Bottom piece of a dock in which a 4 kg floor robot parks while its mops are washed. Datum: floor under the middle of the dock's back; x sideways, y rearward, z up, mm.

- Wheels ⌀70 × 24 at x ±117.5 climb a 5.5° slope from y −310, z 15.7, and rest at y −261. Sprung contacts, two rubber boots and a soft refill nozzle push the robot outward. Its centre of mass lies 10 ahead of the axle, its caster 139 ahead.
- A ramp hooks on by ⌀7 pegs at x ±55, y −298.
- Two pads turn at x ±68, y −156.5, over a washboard of 279 × 143. Water leaves by a ⌀16 strainer at y −98; a probe at z 21 reports flooding.
- Pumps screw down at x −108, −72 and −36, y −34 ± 18, z 13; a heater tray at (17.5, −46) and (118.5, −22), same height.
- The bay's wall screws on at x ±16, z 47, its face at y −77.5.
- Behind y −165 the tower leaves 318 of width.
- Pump leaks must drain away.
- Four rubber feet, ⌀10 × 3, are glued on at (±140, −280) and (±120, −34).
- 300,000 a year.

Slope, wash tray and pump pan all open upward, so one ABS moulding can form them in a single pull. Only the two screw lugs at the back need pins across it. The rearmost outer groove on each side ends at x 146, 4 mm short of the others: the bank beside the slope has its foot at x 147 there, and a groove to x 150 would run 3 mm under it, where it can't be pulled. The tyres reach only to x 129.5, so they lose no grip.

- The skin is 3 mm, with 1.8 mm ribs under the slope where the wheels run.
- A 1.4 mm chock lies ahead of each tyre. The caster carries 40 N × 10 / 139 = 3 N, so rolling over it takes about 37 N × 9.8 / 33.6 = 11 N, while the slope pulls with only 4 N. That leaves about 7 N against contacts, boots and nozzle; the drag of the wheels' gears adds to it. But in washing the pads bear on the washboard 105 behind the axle, so each newton there takes 1 + 105 / 139 = 1.8 N off the wheels and 0.5 N off this hold: 10 N on the pads would leave only 2 N. The outward push must be measured, and compared with the hold with the pads down, before the mould is made; if the push is greater, the chock must be higher.
- The tray measures 282 × 146 mm, which lets the washboard drop in. Its floor is at z 10 and the slope meets its front edge at z 23.5, so the probe at 21 gets wet before it spills.
- The pan's floor is at z 5, with pump bosses rising to 13. Six ⌀8 holes in this floor let a leak out.
- Staggered grooves across the wheel tracks give the tyres grip.

The part in CadQuery (millimetres):

```python
"""Base."""

from math import acos, atan2, cos, degrees, hypot, radians, sin, tan
import cadquery as cq

DRAFT = 0.5
DOCK_COVE = 1.5


def polar(radius, angle, centre=(0, 0)):
    return centre[0] + radius * cos(radians(angle)), centre[1] + radius * sin(radians(angle))


def bearing(a, b):
    return degrees(atan2(b[1] - a[1], b[0] - a[0]))


def paired(*places):
    return [(side * x, *rest) for x, *rest in places for side in (1, -1)]


def mitre(before, after, by):
    """The shift of a corner whose two sides, with these normals, move out by so much."""
    half = ((after - before + 180) % 360 - 180) / 2
    return polar(by / cos(radians(half)), before + half)


def outline(*corners, r=0):
    """An outline through corners (x, y) or (x, y, radius), anticlockwise.

    It is kept as a belt round circles (x, y, radius); a negative radius is a hollow."""
    circles = []
    for before, corner, after in zip(corners[-1:] + corners[:-1], corners, corners[1:] + corners[:1]):
        a, b = bearing(before, corner) - 90, bearing(corner, after) - 90
        radius = (corner[2] if len(corner) > 2 else r) * (1 if (b - a) % 360 < 180 else -1)
        dx, dy = mitre(a, b, -radius)
        circles.append((corner[0] + dx, corner[1] + dy, radius))
    return tuple(circles)


def symmetric(*corners, r=0):
    """An outline from its half at +x, listed from -y to +y."""
    return outline(*corners, *((-x, *rest) for x, *rest in reversed(corners) if x), r=r)


def rect(x0, x1, y0, y1, r=0):
    (x0, x1), (y0, y1) = sorted((x0, x1)), sorted((y0, y1))
    return outline((x0, y0), (x1, y0), (x1, y1), (x0, y1), r=r)


def slot(a, b, width):
    return (*a, width / 2), (*b, width / 2)


def profile(workplane, shape, grow=0):
    """Draws an outline on a workplane, grown or shrunk all round."""
    normals = [bearing(a, b) - degrees(acos((a[2] - b[2]) / hypot(b[0] - a[0], b[1] - a[1]))) for a, b in zip(shape, shape[1:] + shape[:1])]
    corners = []
    for (x, y, r), before, after in zip(shape, normals[-1:] + normals[:-1], normals):
        radius = max(r + grow, 0.2) if r > 0 else min(r + grow, -0.2) if r < 0 else 0
        dx, dy = mitre(before, after, r + grow - radius) if radius != r + grow else (0, 0)
        sweep = (after - before) % 360 if r > 0 else -((before - after) % 360)
        corners.append([polar(radius, before + sweep * k, (x + dx, y + dy)) for k in ((0, 0.5, 1) if r else (0,))])
    path = workplane.moveTo(*corners[0][0])
    for k, corner in enumerate(corners):
        if k:
            path = path.lineTo(*corner[0])
        if len(corner) == 3:
            path = path.threePointArc(*corner[1:])
    return path.close()


def blocks(shapes, start, end, grow=0, draft=DRAFT):
    """Outlines extruded from start to end. They narrow by their draft."""
    shrink = abs(end - start) * tan(radians(draft))
    solids = []
    for shape in shapes:
        near = profile(cq.Workplane("XY", origin=(0, 0, start)), shape, grow).val()
        far = profile(cq.Workplane("XY", origin=(0, 0, end)), shape, grow - shrink).val()
        solids.append(cq.Solid.makeLoft([near, far], True))
    return cq.Workplane("XY").newObject(solids)


def discs(places, d, start, end):
    """Round blocks at places, with draft."""
    height = abs(end - start)
    cone = cq.Solid.makeCone(
        d / 2, d / 2 - height * tan(radians(DRAFT)), height, cq.Vector(0, 0, 0), cq.Vector(0, 0, 1 if end > start else -1)
    )
    return cq.Workplane("XY").newObject([cone.moved(cq.Location(cq.Vector(x, y, start))) for x, y in places])


def inside_corners(part):
    """The edges along which two faces meet in a hollow corner."""
    body = part.val()

    def hollow(edge):
        faces = edge.ancestors(body, "Face").Faces()
        if len(faces) != 2:
            return False
        middle = edge.positionAt(0.5)
        a, b = [face.normalAt(middle) for face in faces]
        return a.cross(b).Length > 0.5 and body.isInside(middle + (a - b) * 0.1)

    return part.edges().filter(hollow)


def pilot_holes(places, mouth, floor):
    radius, taper = PILOT / 2, (mouth - floor) / 2 * tan(radians(DRAFT))
    hole = (
        cq.Workplane("XZ")
        .polyline([(0, mouth), (radius + taper + 0.35, mouth), (radius + taper, mouth - 0.45), (radius - taper, floor), (0, floor)])
        .close()
        .revolve(360, (0, 0, 0), (0, 1, 0))
        .val()
    )
    return cq.Workplane("XY").newObject([hole.moved(cq.Location(cq.Vector(x, y, 0))) for x, y in places])


PILOT, PILOT_DEPTH = 2.3, 8.6  # thread-forming screws, 2.9
BOSS, CLEAR = 6.2, 3.2
TRACK = 235
TYRE_W = 24
MOP = (68, 105)
PAD_D = 135
DOCK_W = 340
DOCK_D = 456.7
SKIN = 3
FOOT = 1
BAY_Y = -165
BAY_BACK = -84
RAMP_ANGLE = 5.5
RAMP_LIP = 1.6
RAMP_SEAM = -310
BANK = 38.4
TREAD_FROM, TREAD_TO, TREAD_PITCH = 84, 150, 11
TREAD_LAST = 146  # the rearmost outer grooves end short of the bank's foot, at 147, so that they can be pulled
PARKED_Y = -261
BASE_SCREWS = paired((16, 47))
TRAY_FLOOR = 10
PAN_FLOOR = 5
PUMPS = (-108, -72, -36)
PUMP_Y = -34
HEATER_X = 68
PUMP_SEAT = 13
PUMP_FEET = 18


def ramp_z(y):
    return RAMP_LIP + (y + DOCK_D) * tan(radians(RAMP_ANGLE))


ROBOT = cq.Location(cq.Vector(0, PARKED_Y, ramp_z(PARKED_Y)), cq.Vector(1, 0, 0), RAMP_ANGLE)


def docked(part):
    """Moves what is drawn on the robot to where it lies when the robot is docked."""
    return part.newObject([shape.moved(ROBOT) for shape in part.vals()])


def across(shape, grow=0):
    return profile(cq.Workplane("YZ", origin=(-200, 0, 0)), shape, grow).extrude(400)


def treads(y0, y1):
    """Grooves across both wheel tracks, in staggered pairs."""
    rows, middle = range(int((y1 - y0) / TREAD_PITCH) + 1), (TREAD_FROM + TREAD_TO) / 2
    grooves = []
    for k in rows:
        for a, b, lag in ((TREAD_FROM, middle - 1, 0), (middle + 1, TREAD_TO if k < rows[-1] else TREAD_LAST, 0.5)):
            y = y0 + (k + lag) * TREAD_PITCH - PARKED_Y
            grooves += [rect(side * a, side * b, y, y + 6.5, 1.5) for side in (1, -1)]
    return docked(blocks(grooves, 1, -0.9, draft=20))


RAMP_PEGS = paired((55, RAMP_SEAM + 12))


def under_ramp(below, y0=-DOCK_D - 5, y1=-60):
    return across(outline((y0, -20), (y1, -20), (y1, ramp_z(y1) - below), (y0, ramp_z(y0) - below)))


PAD_Y = PARKED_Y + MOP[1] * cos(radians(RAMP_ANGLE))
TRAY = slot((-MOP[0], PAD_Y), (MOP[0], PAD_Y), PAD_D + 11)
FEET = paired((140, -280), (120, -34))
PUMP_SCREWS = [(x, PUMP_Y + dy) for x in PUMPS for dy in (-PUMP_FEET, PUMP_FEET)]
TRAY_SCREWS = [(HEATER_X + side * 50.5, PUMP_Y + side * 12) for side in (-1, 1)]
WEEP_HOLES = [(x, -62) for x in (-130, -90, -54, 0, 68, 135)]
CHOCK = outline((-22, -1.2), (-6, -1.2), (-9.9, 1.4), (-13, 1.4))  # ahead of each tyre: with the gears' drag it keeps the robot against contacts and boots
DRAIN, BASE_HALF, BASE_BACK, BASE_R = (0, -98), 158.5, -4, 56


def base_body(inset):
    """The base, or with an inset the room under it."""
    front, back = rect(-DOCK_W / 2, DOCK_W / 2, RAMP_SEAM, BAY_Y - 0.3), symmetric((BASE_HALF, -200), (BASE_HALF, BASE_BACK, BASE_R))
    side = outline((RAMP_SEAM - 5, -20), (5, -20), (5, BANK), (BAY_Y, BANK), (-233, 31, 6), (-245, ramp_z(-245), 8), (RAMP_SEAM - 5, ramp_z(RAMP_SEAM - 5)))
    lane = blocks([rect(-150, 150, -330, PAD_Y)], 45, 10, grow=inset, draft=8).cut(under_ramp(inset))
    pan = symmetric((BASE_HALF - SKIN, -72, 4), (BASE_HALF - SKIN, BASE_BACK - SKIN, BASE_R - SKIN))  # the pumps stand in it
    hollows = (
        lane
        .add(blocks([TRAY], BANK + 1, TRAY_FLOOR - inset, grow=inset))
        .add(blocks([pan], BANK + 1, PAN_FLOOR - inset, grow=inset))
    )
    return (
        blocks([front], FOOT, 45, grow=-inset)
        .union(blocks([back], FOOT, 45, grow=-inset))
        .intersect(across(side, -inset))
        .cut(hollows)
    )


def long_corner(edge):
    x, _, z = edge.positionAt(0.5).toTuple()
    return PAN_FLOOR - 1 <= z <= BANK and edge.Length() > (50 if abs(x) > BASE_HALF else 100)


base = base_body(0).cut(base_body(SKIN))
base = inside_corners(base).filter(long_corner).fillet(DOCK_COVE)  # tray, pan, and the long corners under the top

ribs = [rect(x - 0.9, x + 0.9, RAMP_SEAM + 1, -231) for x in (-140, -117, -94, 0, 94, 117, 140)]
base = base.union(under_ramp(2).intersect(blocks(ribs, 24, FOOT + 2)))
base = base.cut(treads(RAMP_SEAM + 3, -248))

chock_sides = [rect(x - TYRE_W / 2 - 2, x + TYRE_W / 2 + 2, -30, 30) for x in (TRACK / 2, -TRACK / 2)]
base = base.union(docked(across(CHOCK).intersect(blocks(chock_sides, -2, 4, draft=10))))

base = (
    base
    .union(under_ramp(2).intersect(discs(RAMP_PEGS, 11, 20, 2.4)))
    .cut(discs(RAMP_PEGS, 7, 2.4, 13))
    .cut(blocks([rect(x - 9.3, x + 9.3, RAMP_SEAM - 1, RAMP_SEAM + 4) for x, _ in RAMP_PEGS], 0, 2.6))
    .union(under_ramp(2).intersect(discs(FEET[:2], 10, 20, 3)))
    .cut(discs(FEET[:2], 6, 3, 15))
    .cut(discs(FEET[2:], 12, PAN_FLOOR - SKIN, 3))
)

# the strainer's seat
base = (
    base
    .union(discs([DRAIN], 20, TRAY_FLOOR, TRAY_FLOOR + 3))
    .cut(cq.Workplane("XY", origin=(*DRAIN, TRAY_FLOOR)).circle(8).extrude(3))
    .cut(cq.Workplane("XY", origin=(*DRAIN, TRAY_FLOOR)).rect(22, 6).extrude(3))
)

base = (
    base
    .union(discs(PUMP_SCREWS + TRAY_SCREWS, BOSS, PAN_FLOOR, PUMP_SEAT))
    .cut(pilot_holes(PUMP_SCREWS + TRAY_SCREWS, PUMP_SEAT, PUMP_SEAT - PILOT_DEPTH))
    .cut(discs(WEEP_HOLES, 8, PAN_FLOOR, PAN_FLOOR - SKIN))  # a leak runs out here, far below the heater
    .union(blocks([rect(x - 7, x + 7, BAY_BACK + 6.5, BAY_BACK + 9) for x, _ in BASE_SCREWS], BANK, 52))
    .cut(cq.Workplane("XZ", origin=(0, BAY_BACK + 5, 0)).pushPoints(BASE_SCREWS).circle(CLEAR / 2).extrude(-5))
)

result = base
```
